Right-hand side wall of a stirring head; it also picks up one edge of a rack of hot glass cups. Datum: middle of the cup grid, underside of the head's bars.

- Three bars end at x = 152, each 20 high, their rows at y = -70, 0 and 70. M4 threads lie 4 before and 14 behind each row, at z = 10.
- A rear plate's front face is at y = 105, with M4 holes at x = 137, z = 8 and 42.
- The rack's edge is at x = 148. It is to be lifted by a surface at z = -134, and has a notch 7 wide at y = 0, open outward from x = 140, to locate it.
- A heater cover stands inside, its wall at x = 136.7.
- A cable bracket is bolted outside: M4 at y = 38, z = 17 and y = 48, z = 31.
- The head's sheet cover rests on this wall's rear end at z = 52, and its skirt hangs outside the wall down to z = 16.
- The rack weighs 4 kg, shared by two sides. If it jams, the lift pulls up to 500 N on each.
- Hot acid mist. 60 a year.

Next to open cups of acid at 250 °C I want bare metal that lasts, so this is 2.66 mm stainless 316. It is laser-cut with two bends: a ledge at the foot for the rack, and a 24 mm flange at the rear for the cross joint.

The ledge reaches in to x = 139. That puts 9 mm of it under the rack and keeps 2.3 mm from the heater cover. An M3 cap screw in it enters the rack's notch and locates it.

A window 84 mm wide lightens the lower part and leaves two legs of 18 mm. They are the weakest section. In a jam, 500 N at the ledge's tip acts 14.3 mm from the sheet's middle: 7.2 N m over 42 mm³ gives 170 MPa, still under 316's yield of about 200. In normal use it is 7 MPa.

The screw holes are drilled after bending, so that the bends' tolerance doesn't shift them.

The part in CadQuery (millimetres):

```python
"""Right lifting plate. x and y are the brief's; z is the height over the bench with the lift at its lowest,
so the underside of the head's bars lies at z = 262."""

import math
import cadquery as cq

DOWN = (0, 0, -1)
AFT = (0, 1, 0)
SIDES = (-1, 1)
CUP_PITCH = 70
CUP_ROWS = [(k - 1) * CUP_PITCH for k in range(3)]
RACK_PIN_X = 143.5
RAIL_TOP = 13  # miniature rails with long carriages
PLATE_T = 8
UPRIGHT_Y = (126, 162)
TAB_T = 2.66
TAB_R = 3
CROSS_BACK = UPRIGHT_Y[0] - RAIL_TOP
CROSS_FACE = CROSS_BACK - PLATE_T
CHEEK_X, LEDGE_Z, LEDGE_W, LEDGE_HALF = 152, 128, 13, 60  # the lifting plates
CHEEK_TOP = 314
ENTRY_Y = (24, 62)
ENTRY_Z = (264, 374)
ROW_Z = 262
ROW_T = 20
ROW_Y = (-12, 24)
CLEARANCE = {3: 3.4, 4: 4.5}


def flange(start, end, out, up, reach, t, r):
    """An edge flange. start to end is the flat's edge, on the face that ends up inside the bend; the sheet runs on along
    out, turns toward up, and stands reach beyond that face."""
    normal = cq.Vector(out).cross(cq.Vector(up))
    run = cq.Vector(end) - cq.Vector(start)
    s = math.sqrt(0.5)
    return (
        cq.Workplane(cq.Plane(origin=start, xDir=out, normal=normal))
        .moveTo(0, 0)
        .threePointArc((r * s, r - r * s), (r, r))
        .lineTo(r, reach)
        .lineTo(r + t, reach)
        .lineTo(r + t, r)
        .threePointArc(((r + t) * s, r - (r + t) * s), (0, -t))
        .close()
        .extrude(run.Length)
    )


knee, heel, low, top = LEDGE_Z + TAB_R, CROSS_FACE - TAB_T - TAB_R, ROW_Z - 4, CHEEK_TOP
nose = CUP_ROWS[0] + ROW_Y[0] + 0.5

ROW_SCREWS = [(row + y, ROW_Z + ROW_T / 2) for row in CUP_ROWS for y in (ROW_Y[0] + 8, ROW_Y[1] - 10)]
ENTRY_SCREWS = [(sum(ENTRY_Y) / 2 + j * 5, ENTRY_Z[0] + 22 + j * 7) for j in SIDES]
CHEEK_SCREWS = [(CHEEK_X - 15, z) for z in (ROW_Z + 8, ROW_Z + 42)]

plate = (
    cq.Workplane("YZ", origin=(CHEEK_X, 0, 0))
    .polyline([(-LEDGE_HALF, knee), (LEDGE_HALF, knee), (LEDGE_HALF, low - 30), (heel - 12, low), (heel, low), (heel, top),
               (heel - 25, top), (0, ROW_Z + 24), (nose, ROW_Z + 24), (nose, low), (-LEDGE_HALF, low - 20)])
    .close()
    .extrude(TAB_T)
)
window = (
    cq.Workplane("YZ", origin=(CHEEK_X, 0, (knee + 22 + low - 14) / 2))
    .rect(2 * (LEDGE_HALF - 18), low - 14 - (knee + 22))
    .extrude(TAB_T)
    .edges("|X")
    .fillet(12)
)
plate = (
    plate.cut(window)
    .union(flange((CHEEK_X, -LEDGE_HALF, knee), (CHEEK_X, LEDGE_HALF, knee), DOWN, (-1, 0, 0), LEDGE_W, TAB_T, TAB_R))
    .union(flange((CHEEK_X, heel, low), (CHEEK_X, heel, top), AFT, (-1, 0, 0), 24, TAB_T, TAB_R))
)

side_holes = (
    cq.Workplane("YZ", origin=(CHEEK_X - 1, 0, 0))
    .pushPoints(ROW_SCREWS + ENTRY_SCREWS)
    .circle(CLEARANCE[4] / 2)
    .extrude(TAB_T + 2)
)
cheek_holes = (
    cq.Workplane("XZ", origin=(0, CROSS_BACK, 0))
    .pushPoints(CHEEK_SCREWS)
    .circle(CLEARANCE[4] / 2)
    .extrude(14)
)
# the rack pins' heads enter the rack's notches
pin_hole = cq.Workplane("XY", origin=(RACK_PIN_X, 0, LEDGE_Z)).circle(CLEARANCE[3] / 2).extrude(-6)

result = plate.cut(side_holes).cut(cheek_holes).cut(pin_hole)
```
